A robot's crank needs a stub on which the lower arm's bearings run. Measure from the crank's joint face, inward to the bearings.

The crank has a 62 H7 bore through its 16 mm wall and ten M8 threads on a 104 circle in the joint face. On the outer side of that face is a round recess, 130 across. A reducer's spigot comes to 17 mm from the face there, so nothing may stand further out. Two spherical roller bearings of 60 bore sit at 25.5 to 59.5 and 69 to 103, with 9.5 mm spacer sleeves before each.

The stub bends with 1.5 kN m at rest and 3.6 kN m at peak drive torque, in either direction, and must not work loose. One per robot, 1,500 a year.

Bending decides this part. At the 60 mm bearing seat, 3.6 kN m gives 3,600,000 / 21,200 = 170 MPa, and it reverses, so I use 42CrMo4.

A press fit alone could creep under that load. The stub therefore has a flange, 126 across and 15 thick, in the crank's recess, 2 mm clear of the reducer. Ten M8 screws clamp it, their heads sunk 8 mm so that they end flush. The flange lies on the outer side, and the stub is pushed in from there.

Next to it a 62.05 register, 16 long, is pressed into the crank's bore and centres the stub. The bearing seat is 60.02 for a light press and 89 long, which ends 2 mm past the second bearing. Each step is smaller than the one before, so bearings and sleeves go on from the free end. It is turned from both ends, and the flange is drilled on the mill.

The model, in OpenSCAD:

```openscad
// Crank journal. z = 0 is the flange's outer face; the crank's joint face lies at z = 15, and z runs inward to the bearings.

$fn = 180;

eps = 0.5;
chamfer = 0.8;

bearing_bore = 60;
journal = bearing_bore + 0.02;  // within m6
journal_length = 89;

journal_flange = 15;
flange_d = 126;
journal_pilot = 16;
pilot_d = 62.05;
pilot_chamfer = min(chamfer, (pilot_d - journal) / 4);

bolt_count = 10;
bolt_circle = 104;
clear = 9;  // M8
sink = [15, 8];  // counterbore: diameter, depth

// Steps along z from 0, with every outer corner broken.
module turned() {
    pilot_end = journal_flange + journal_pilot;
    length = pilot_end + journal_length;

    rotate_extrude()
        polygon([
            [0, 0],
            [flange_d / 2 - chamfer, 0],
            [flange_d / 2, chamfer],
            [flange_d / 2, journal_flange - chamfer],
            [flange_d / 2 - chamfer, journal_flange],
            [pilot_d / 2, journal_flange],
            [pilot_d / 2, pilot_end - pilot_chamfer],
            [pilot_d / 2 - pilot_chamfer, pilot_end],
            [journal / 2, pilot_end],
            [journal / 2, length - chamfer],
            [journal / 2 - chamfer, length],
            [0, length]
        ]);
}

module journal_holes() {
    for (k = [0 : bolt_count - 1])
        rotate([0, 0, 360 * (k + 0.5) / bolt_count])
            translate([bolt_circle / 2, 0, -eps]) {
                cylinder(h = journal_flange + 2 * eps, d = clear);
                cylinder(h = sink[1] + eps, d = sink[0]);
            }
}

difference() {
    turned();
    journal_holes();
}
```
